A tilting cast-iron body in a robot's wrist has a trunnion on each side, where a lip seal keeps the oil in. The lip would wear on bare iron, so it needs a running surface. Positions in mm along the trunnion, from the tilting body's middle.

- Trunnion: 50.02 diameter, shoulder at 47.
- Seal for a 60 mm shaft, from 49 to 56, its lip at about 54. It is already in its housing when that is pushed over the trunnion from the outer end.
- A 0.5 shim and the inner ring of a taper roller bearing press on the outer end, at 58.5; the bearing's preload passes through to the shoulder.
- Motion: ±120° at up to 220°/s, many times an hour, with paper dust outside.
- 800 needed each year.

The part is a ring pressed on the trunnion: bore 49.99 mm, so 0.03 mm of interference, and 60 mm outside. It fills the 11.5 mm from shoulder to shim and so carries the preload.

Dust under the lip cuts a groove in soft steel, so where dirt can reach it a seal's track needs at least 55 HRC. 42CrMo4 at 52 HRC would be 3 short, and not every batch of it can reach 55. So the ring is of 100Cr6. This is hardened to 60 HRC right through, which suits a wall of 5 mm, and ground afterwards to take out distortion and give the lip a smooth track. It starts as thick tube, which leaves little to bore.

The lip arrives from the outer end and would be cut or folded by a square edge. So the last 3 mm taper from 60 to 57 mm. With its edge rounded, the cylindrical land ends at 55.3, still 1.3 mm beyond the lip. DIN 3760 asks for a gentler cone, 25° at most against 27° here, down to about 56 mm; that would take 4.3 mm and leave the lip only 0.2 mm of land. So both edges of the cone are polished and have a radius of 1 mm, which lets the way in begin at 55.8 mm, and the lip is greased before it goes on. At the outer end, a face 2.4 mm wide remains for the shim, inside it a small chamfer.

The part in FreeCAD (millimetres):

```python
"""Trunnion track. A ring of 100Cr6, hardened to 60 HRC and ground, for the seal, whose lip comes on over a cone."""

import FreeCAD as App
import Part
from FreeCAD import Vector

SNUG = 0.01
SHIM = 0.5  # as drawn; the shim is chosen at assembly, to preload the taper roller bearings

BEARINGS = {"32910": ("taper roller", 50, 72, 15, 190)}
TRUNNION_SEAT = 74
TRUNNION_FOOT = 47


def width_of(bearing):
    return BEARINGS[bearing][3]


TRUNNION_COLLAR = TRUNNION_SEAT - width_of("32910") - SHIM
TRACK_SEAT = 50 - SNUG
CONE_ROUND = 1  # on both edges of the cone, which are polished for the lip

# The half section (r, z), with a lead-in chamfer on each square corner
lead = 0.5
outer, inner = 60 / 2, TRACK_SEAT / 2
section = [
    (outer - lead, TRUNNION_FOOT),
    (outer, TRUNNION_FOOT + lead),
    (outer, TRUNNION_COLLAR - 3),
    (28.5, TRUNNION_COLLAR),
    (inner + lead, TRUNNION_COLLAR),
    (inner, TRUNNION_COLLAR - lead),
    (inner, TRUNNION_FOOT + lead),
    (inner + lead, TRUNNION_FOOT),
]
points = [Vector(r, 0, z) for r, z in section]
profile = Part.Face(Part.makePolygon(points + points[:1]))
piece = profile.revolve(Vector(0, 0, 0), Vector(0, 0, 1), 360)

cone_edges = [
    e for e in piece.Edges
    if isinstance(e.Curve, Part.Circle) and e.Curve.Radius > 28 and e.Curve.Center.z > TRUNNION_COLLAR - 3.1
]
result = piece.makeFillet(CONE_ROUND, cone_edges)
Part.show(result)
```
